This shaft collects either the working feed or the rapid drive of a milling machine and passes up to 50 N m on to its slides. Positions run rearward from the front wall's inner face. Ball bearings, 20 mm bore and 14 mm wide, sit at −14 to 0 and 298 to 312 mm. A loose wheel's bush, bored 25 mm, runs from 0.5 to 25.5 mm. Two clutches with six splines 21 x 25 mm fill 26 to 96 mm. A loose hub follows, on bushes bored 20.06 mm at 96 to 121 and 147 to 172 mm, and must be kept from moving rearward. The output gear, pitch radius 36 mm, has six splines 16 x 20 mm; its hub starts at 312 mm and its teeth fill 323 to 339 mm. The shaft enters from the front, in oil. Yearly: 300.

Because the shaft goes in from the front, its thickest part has to lie there. I step it from a 20 mm bearing seat up to 24.95 mm, which serves as both the front journal and the clutch splines, then down to 20 mm for the hub's bushes and the rear bearing. Circlip grooves hold the loose hub and the output gear.

It is turned from 42CrMo4 between centres, the splines are milled, and the journals ground. The cutters need room to run out: a 19.8 mm neck at the front end of the clutch splines, and a 15 mm neck before the output splines.

That rear neck is the weakest section. In torsion it carries 16 x 50 000 / (π x 15³) = 75 MPa. The gear's 1.5 kN push, 19 mm away, adds about 85 MPa of bending. Together that is some 155 MPa, well within this steel.

CAD program (FreeCAD, mm):

```python
"""Clutch shaft. Splined under the two clutches; on both sides the loose wheels' bushes run on plain ground journals.
z runs rearward; the front wall's inner face is z = -423."""

import FreeCAD as App
import Part
from FreeCAD import Vector
from math import asin, cos, degrees, radians, sin


def polar(r, angle, centre=(0, 0)):
    return (centre[0] + r * cos(radians(angle)), centre[1] + r * sin(radians(angle)))


def box_corners(u0, u1, v0, v1):
    return [(u0, v0), (u1, v0), (u1, v1), (u0, v1)]


def lathe(profile):
    """Revolves a profile of (diameter, z) about z."""
    # Drawn towards +y, where the seam falls in a flute
    points = [Vector(0, d / 2, z) for d, z in profile]
    face = Part.Face(Part.makePolygon(points + points[:1]))
    return face.revolve(Vector(0, 0, 0), Vector(0, 0, 1), 360)


def stepped(steps, bore=0, start=0, edge=0.5):
    """Turns steps of (diameter, z at which it ends) from z = start, with both ends chamfered."""
    profile, z = [], start
    for d, end in steps:
        profile += [(d, z), (d, end)]
        z = end
    first, last = steps[0][0], steps[-1][0]
    return lathe([(bore, start), (first - 2 * edge, start), (first, start + edge), *profile[1:-1], (last, z - edge), (last - 2 * edge, z), (bore, z)])


def spline_root(size):
    """A shaft's flute: how far its flat floor lies from the axis, and half its width."""
    count, minor, _, width = size
    return polar((minor - 2 * SPLINE_PLAY) / 2, 180 / count - degrees(asin((width - SPLINE_PLAY) / (minor - 2 * SPLINE_PLAY))))


def crest(size):
    """A splined shaft's outside; hubs centre on the flanks."""
    return size[2] - CREST_PLAY


def flute_corners(size):
    floor, half = spline_root(size)
    mouth = polar(size[2] / 4, 180 / size[0], (floor, half))
    return [(floor, -half), (mouth[0], -mouth[1]), mouth, (floor, half)]


def mill_splines(shape, size, start, end):
    count = size[0]
    points = [Vector(x, y, start) for x, y in flute_corners(size)]
    flute = Part.Face(Part.makePolygon(points + points[:1])).extrude(Vector(0, 0, end - start))
    for i in range(count):
        shape = shape.cut(flute.rotated(Vector(0, 0, 0), Vector(0, 0, 1), (180 + 360 * i) / count))
    return shape


def spline_necks(shape, starts):
    """Where the cutters of 21 x 25 splines run out."""
    for z in starts:
        shape = shape.cut(lathe(box_corners(SPLINE_NECK[0], SPLINE_25[2] + 2, z, z + SPLINE_NECK[1])))
    return shape


def centre_holes(shape, start, end):
    """60 degree centres for turning and grinding."""
    for z, way in ((start, 1), (end, -1)):
        shape = shape.cut(Part.makeCone(CENTRE_D / 2, 0, CENTRE_D * cos(radians(30)), Vector(0, 0, z), Vector(0, 0, way)))
    return shape


def clip_grooves(shape, d, starts):
    groove, thick = CIRCLIPS[d]
    for z in starts:
        shape = shape.cut(lathe(box_corners(groove, d + 2, z - 0.05, z + thick + 0.05)))
    return shape


RUN = 0.05
SPLINE_PLAY = 0.05
CREST_PLAY = 0.3
CENTRE_D = 5
SEAT = 0.011  # on a gear shaft's bearing seats, k5
CIRCLIPS = {20: (19, 1.2)}  # DIN 471: groove, thickness
SPLINE_20 = (6, 16, 20, 4)
SPLINE_25 = (6, 21, 25, 5)
SPLINE_NECK = (19.8, 6)
FEED_ROOM = (-423, -125)
FEED_OUTPUT_Y = -313
MAGNET_Y = -362
LOOSE_JOURNALS = (25 - RUN, 20 + SEAT)
CLUTCH_SPLINES = (MAGNET_Y - 35, MAGNET_Y + 35)
OVERLOAD_END = 62
TRAIN_WIDTH = 16
TRAIN_Y = -100

start = FEED_ROOM[0] - 14
seat, end, (front, rear) = FEED_ROOM[1] + 14, TRAIN_Y + TRAIN_WIDTH, CLUTCH_SPLINES
steps = [(20 + SEAT, FEED_ROOM[0]), (LOOSE_JOURNALS[0], rear), (LOOSE_JOURNALS[1], seat), (15, seat + 6), (crest(SPLINE_20), end + 5)]

shaft = stepped(steps, start=start, edge=1)
shaft = centre_holes(shaft, start, end + 5)
shaft = mill_splines(shaft, SPLINE_25, front, rear)
shaft = spline_necks(shaft, [front])
shaft = clip_grooves(shaft, 20, [FEED_OUTPUT_Y + OVERLOAD_END, end])
shaft = mill_splines(shaft, SPLINE_20, seat + 6, end + 5)

result = shaft.removeSplitter()
Part.show(result)
```
